On a two-stage lift mast, a pair of moving uprights guides the carriage. Please design one that serves on either side; 24 a year. Heights are from its foot.

The carriage's rollers, 62.5 in diameter and 20 wide, run inside it between heights 45 and 2,295 and press forward or back. A small side roller bears on the track's floor. The upright itself is guided by two rollers on its outer side, with weld-in stubs of 30 diameter at 50 and 470, on the same centre line.

Three crossbars, 100 high, are welded to its rear at 90, 555 and 1,820, and a head bar at 2,420 to 2,460, which the lifting rams push up.

Load and forks bend each upright by 2.6 kN m along its height. Tracks stay bare and greased. Nothing may stand into the rollers' way.

Rollers that press both ways need two facing flanges and a web, so this is a channel. Rolled mast channel is made for it and only needs sawing and drilling; welding a straight track 2.5 m long from strips would bow it.

I take 87 x 40 mm with 12 mm walls. That leaves 63 mm between the flanges, half a millimetre more than the rollers. The section modulus is about 37,000 mm3, so 2.6 kN m gives 70 MPa in S355.

The two 30 mm holes for the stubs go through the web on its centre line. Bending stress is lowest there, and they take under 2% of the stiffness. Each stub is welded in and ground flush, since carriage rollers pass over the same place.

The length is 2,520 mm. It covers the rollers' travel and passes the head bar, which gets a weld along the rear flange. The section is symmetrical front to back, so one piece serves both sides.

CAD program (FreeCAD, mm):

```python
"""Inner upright."""

import FreeCAD as App
import Part
from FreeCAD import Vector

Y = Vector(0, 1, 0)
Z = Vector(0, 0, 1)
CHANNEL_D = 87
CHANNEL_W = 40
CHANNEL_T = 12
INNER_Z = (1380, 3900)
ROLLER_STUB = 30
MAST_ROLLER_Z = (1430, 1850)


def drill(shape, points, way, d, depth):
    """Holes that start at the points and run the given way."""
    return shape.cut([Part.makeCylinder(d / 2, depth, p, way) for p in points])


def channel_section():
    """The back of the web lies on y = 0, and the flanges point to +y."""
    outer = CHANNEL_D / 2
    inner = outer - CHANNEL_T
    points = [
        Vector(-outer, 0, 0),
        Vector(outer, 0, 0),
        Vector(outer, CHANNEL_W, 0),
        Vector(inner, CHANNEL_W, 0),
        Vector(inner, CHANNEL_T, 0),
        Vector(-inner, CHANNEL_T, 0),
        Vector(-inner, CHANNEL_W, 0),
        Vector(-outer, CHANNEL_W, 0),
    ]
    return Part.Face(Part.makePolygon(points + points[:1]))


upright = channel_section().extrude(Z * (INNER_Z[1] - INNER_Z[0]))
upright = drill(upright, [Vector(0, 0, z - INNER_Z[0]) for z in MAST_ROLLER_Z], Y, ROLLER_STUB, CHANNEL_T)

result = upright
Part.show(result)
```
